Behind the double doors of a substation's transformer room, a removable guard must keep people from bare 10 kV metal that stands about 750 mm further in, while cooling air passes freely. Design one half of it: the room is 1,650 mm wide between two sheet-steel walls, the doorway in front is 1,390 mm wide and 1,675 mm high, clear of its door stops and sill, and each wall takes two screws, 600 mm above and below the guard's mid-height and 18 mm in front of its plane. We need 800 halves a year, for indoor use beside an outdoor door.

A guard in one piece would be wider than the doorway, so each half is 824 mm wide and 1,600 mm high. Two halves of 825 mm would fill the 1,650 mm between the walls with no play, and folding tolerance and paint could keep the second one out. The wall screws draw up the 2 mm that 824 mm leaves. It is 1.5 mm S235, laser-slotted, folded and painted yellow as a warning. Flanges 30 mm deep on all four edges stiffen the sheet and give the screws a face to pull on.

The 150 slots of 20 x 240 mm open 0.72 m² of 1.32 m², or 55%. Fingers can enter a slot, but an arm can't follow them, and the live metal is 750 mm away.

Both halves are the same piece, with one turned upside down. On the middle flange one hole is a 6.5 mm clearance hole and the other a 4.4 mm pilot, 600 mm either side of mid-height. When two halves meet, each clearance hole faces a pilot, so two tapping screws join them without nuts.

Screws alone wouldn't surely earth the guard, because their heads would bear on paint. So a 6 mm toothed washer goes under the head of each wall screw, two to a half, and bites through to the steel; the screw's thread cuts into the steel of the wall. The washers must go back with the screws whenever the guard has been out.

CAD program (build123d, mm):

```python
"""Screen. Its plane is y = 0 and its mid-height z = 0; +y points out to the doorway, and the middle flange is at x = 0."""

import math
from build123d import *

def row(count, pitch, middle=0):
    return [middle + (k - (count - 1) / 2) * pitch for k in range(count)]


def grid(us, vs):
    return [(u, v) for u in us for v in vs]


UP = (0, 0, 1)
RIGHT = (1, 0, 0)
IN = (0, 1, 0)
CUT = Mode.SUBTRACT
CLEAR = {4: 4.5, 4.8: 5.5, 5: 5.5, 5.5: 6.5, 6: 6.6, 8: 9, 10: 11, 12: 13.5, 16: 17.5}
PILOT = {4.8: 3.8, 5.5: 4.4}
BEND_R = 4
BAY = 1650
WALL_SCREW = 18
PARTITION_T = 1.5
SCREEN_W = BAY / 2 - 1  # two halves leave 2 between the walls for tolerance and paint
SCREEN_H = 1600
SCREEN_D = 30
SCREEN_SCREW = 600


def point(axis, u, v, level):
    return Vector({"X": (level, u, v), "Y": (u, level, v), "Z": (u, v, level)}[axis])


def rect(u0, u1, v0, v1, radius=0):
    return [(u0, v0, radius), (u1, v0, radius), (u1, v1, radius), (u0, v1, radius)]


def centred(at, wide, high, radius=0):
    return rect(at[0] - wide / 2, at[0] + wide / 2, at[1] - high / 2, at[1] + high / 2, radius)


def seat(x, y, z, way=UP):
    """The place of a round piece whose own z points along way."""
    return Location(Plane((x, y, z), x_dir=IN if abs(way[0]) > 0.9 else RIGHT, z_dir=way))


def outline(axis, corners, level):
    """A closed sketch; a third number rounds that corner."""
    spots, ends, edges = [point(axis, c[0], c[1], level) for c in corners], [], []
    for k, (corner, p) in enumerate(zip(corners, spots)):
        radius = corner[2] if len(corner) > 2 else 0
        back, on = (spots[k - 1] - p).normalized(), (spots[(k + 1) % len(spots)] - p).normalized()
        half = math.radians(back.get_angle(on)) / 2
        ends.append((p + back * (radius / math.tan(half)), p + on * (radius / math.tan(half))))
        if radius:
            edges.append(Edge.make_three_point_arc(ends[k][0], p + (back + on).normalized() * (radius / math.sin(half) - radius), ends[k][1]))
    edges += [Edge.make_line(a[1], b[0]) for a, b in zip(ends, ends[1:] + ends[:1]) if (a[1] - b[0]).length > 1e-6]
    return Face(Wire.combine(edges)[0])


def prisms(axis, outlines, start, end, mode=Mode.ADD):
    extrude([outline(axis, corners, min(start, end)) for corners in outlines], amount=abs(end - start), dir=point(axis, 0, 0, 1), mode=mode)


def prism(axis, corners, start, end, mode=Mode.ADD):
    prisms(axis, [corners], start, end, mode)


def bosses(axis, centres, d, start, end, mode=Mode.ADD):
    with Locations(*[seat(*point(axis, u, v, (start + end) / 2), tuple(point(axis, 0, 0, 1))) for u, v in centres]):
        Cylinder(d / 2, abs(end - start), mode=mode)


def holes(axis, centres, d, start, end):
    bosses(axis, centres, d, start, end, CUT)


def fold(axis, path, t, start, end, radius=None):
    """Bent sheet or bar, t thick to the left of path; a third number gives that bend an inside radius of its own."""
    usual = radius or max(BEND_R, t + 2 * (t >= 6))
    ways = [(Vector(b[:2]) - Vector(a[:2])).normalized() for a, b in zip(path, path[1:])]
    face, back = [], []
    for p, a, b in zip(path, ways[:1] + ways, ways + ways[-1:]):
        radius = p[2] if len(p) > 2 else usual
        turn, mitre = a.cross(b).Z, Vector(-a.Y - b.Y, a.X + b.X) * (t / (1 + a.dot(b)))
        radii = (0, 0) if abs(turn) < 1e-9 else (radius + t, radius) if turn > 0 else (radius, radius + t)
        face.append((*p[:2], radii[0]))
        back.append((p[0] + mitre.X, p[1] + mitre.Y, radii[1]))
    prism(axis, face + back[::-1], start, end)


def tray(x0, x1, z0, z1, deep, t, radius=BEND_R):
    """A panel with its skin at y = 0 and four flanges toward +y. Out of doors its relieved corners are welded shut"""
    relief = radius + t + 0.5
    fold("Z", [(x0, deep), (x0, 0), (x1, 0), (x1, deep)], t, z0 + relief, z1 - relief, radius)
    fold("X", [(deep, z1), (0, z1), (0, z0), (deep, z0)], t, x0 + relief, x1 - relief, radius)


with BuildPart() as piece:
    tray(0, SCREEN_W, -SCREEN_H / 2, SCREEN_H / 2, SCREEN_D, PARTITION_T)
    holes("X", grid([WALL_SCREW], row(2, 2 * SCREEN_SCREW)), CLEAR[5.5], SCREEN_W - PARTITION_T, SCREEN_W)  # toothed washers under these screws' heads earth the screen
    holes("X", [(WALL_SCREW, SCREEN_SCREW)], CLEAR[5.5], 0, PARTITION_T)
    holes("X", [(WALL_SCREW, -SCREEN_SCREW)], PILOT[5.5], 0, PARTITION_T)
    prisms("Y", [centred(at, 20, 240) for at in grid(row(25, 30, SCREEN_W / 2), row(6, 255))], 0, PARTITION_T, CUT)

result = piece.part
```
